- Shields a cooling coil, its fan, wiring and drip tray in the upper rear right corner of a refrigerated cabinet, and steers the air.
- Datum: that corner, measured left, forward and down. All in mm.
- The drip tray reaches 341 left and 160 forward; the drain elbow under it reaches 329 down.
- The fan blows forward. Its guard ends 206 forward, centred 186 left and 132 down; bore 174.
- A shelf's top lies 352 down.
- M4 threads: in the roof at 35 and 316 left, 222 forward; in the back wall at 365 left, 281 down.
- Air must not run straight from outlet to inlet.
- Food area, cold and wet. It comes off for cleaning.
- 1,500 a year.

The cabinet already gives the roof, the back and the right side, so the cover needs only a front, a floor and a left side. It ends 1 mm short of the right wall, which lets it slip in without scraping.

The fan blows out through a 176 mm hole in the front. I put the inlet in the left side, round the corner from that jet. Thirteen slots of 150 × 10 mm give 192 cm², against 238 cm² for the fan's bore, and the strips between them still shield the coil from hands and boxes.

The front stands 208 mm forward, just clear of the fan's guard. The floor lies 335 mm down, under the drain elbow and 17 mm above the shelf. Flanges 22 mm wide turn outward at roof and back, so all three screws are reached from outside.

The material is 1.2 mm 304, laser cut and folded, for food and washing.

CAD program (FreeCAD, mm):

```python
"""Evaporator cover, placed as in the whole table: x runs right, y back and z up. The brief's corner lies at (RIGHT, LINER_BACK, HEAD)."""

import math

import FreeCAD as App
import Part
from FreeCAD import Vector

T = 1.2
RIGHT = 1126
HEAD = 811
LINER_BACK = 748
COIL_L = 220
COIL_H = 265
EVAPORATOR = (830, 700, HEAD)
FAN_D = 174
COVER_X, COVER_Y, COVER_Z, COVER_LAP = 775, 540, 476, 22
CLEAR = 4.5

X, Y, Z = Vector(1, 0, 0), Vector(0, 1, 0), Vector(0, 0, 1)


def fold(across, up, start, end, wall, top, bottom, foot):
    """Sheet folded along the normal of a plane: a lap at the top, a wall, and a foot at the bottom that runs the other way; the inside radius is T."""
    normal = across.cross(up)

    def point(a, b):
        return across * a + up * b + normal * start

    def line(a, b):
        return Part.LineSegment(point(*a), point(*b)).toShape()

    def arc(a, middle, b):
        return Part.Arc(point(*a), point(*middle), point(*b)).toShape()

    def top_middle(radius):
        d = radius * math.sqrt(0.5)
        return (wall - T + d, top - 2 * T + d)

    def bottom_middle(radius):
        d = radius * math.sqrt(0.5)
        return (wall + 2 * T - d, bottom + 2 * T - d)

    profile = Part.Wire([
        line((wall - COVER_LAP, top - T), (wall - T, top - T)),
        arc((wall - T, top - T), top_middle(T), (wall, top - 2 * T)),
        line((wall, top - 2 * T), (wall, bottom + 2 * T)),
        arc((wall, bottom + 2 * T), bottom_middle(2 * T), (wall + 2 * T, bottom)),
        line((wall + 2 * T, bottom), (foot, bottom)),
        line((foot, bottom), (foot, bottom + T)),
        line((foot, bottom + T), (wall + 2 * T, bottom + T)),
        arc((wall + 2 * T, bottom + T), bottom_middle(T), (wall + T, bottom + 2 * T)),
        line((wall + T, bottom + 2 * T), (wall + T, top - 2 * T)),
        arc((wall + T, top - 2 * T), top_middle(2 * T), (wall - T, top)),
        line((wall - T, top), (wall - COVER_LAP, top)),
        line((wall - COVER_LAP, top), (wall - COVER_LAP, top - T)),
    ])
    return Part.Face(profile).extrude(normal * (end - start))


def slot(x, y, z, length, width):
    """Slot along y, cut through a sheet that starts at x."""
    r = width / 2
    h = length / 2 - r
    outline = Part.Wire([
        Part.LineSegment(Vector(x, y - h, z - r), Vector(x, y + h, z - r)).toShape(),
        Part.Arc(Vector(x, y + h, z - r), Vector(x, y + h + r, z), Vector(x, y + h, z + r)).toShape(),
        Part.LineSegment(Vector(x, y + h, z + r), Vector(x, y - h, z + r)).toShape(),
        Part.Arc(Vector(x, y - h, z + r), Vector(x, y - h - r, z), Vector(x, y - h, z - r)).toShape(),
    ])
    return Part.Face(outline).extrude(Vector(T, 0, 0))


front = fold(Y, Z, COVER_X + 2 * T, RIGHT - 1, COVER_Y, HEAD, COVER_Z, LINER_BACK - 1)
side = fold(X, Y, COVER_Z + 2 * T, HEAD - 2 * T, COVER_X, LINER_BACK, COVER_Y, COVER_X + 20)

slots = [slot(COVER_X, 650, 670 + 18 * i, 150, 10) for i in range(-6, 7)]
fan_hole = Part.makeCylinder(
    (FAN_D + 2) / 2, 3, Vector(EVAPORATOR[0] + COIL_L / 2, COVER_Y, EVAPORATOR[2] - COIL_H / 2), Y
)
top_screws = [
    Part.makeCylinder(CLEAR / 2, 3, Vector(x, COVER_Y - COVER_LAP + 8, HEAD - T), Z)
    for x in (COVER_X + 35, RIGHT - 35)
]
back_screw = Part.makeCylinder(
    CLEAR / 2, 3, Vector(COVER_X - COVER_LAP + 8, LINER_BACK - T, 530), Y
)

result = front.fuse(side).cut(slots + [fan_hole] + top_screws + [back_screw]).removeSplitter()
Part.show(result)
```
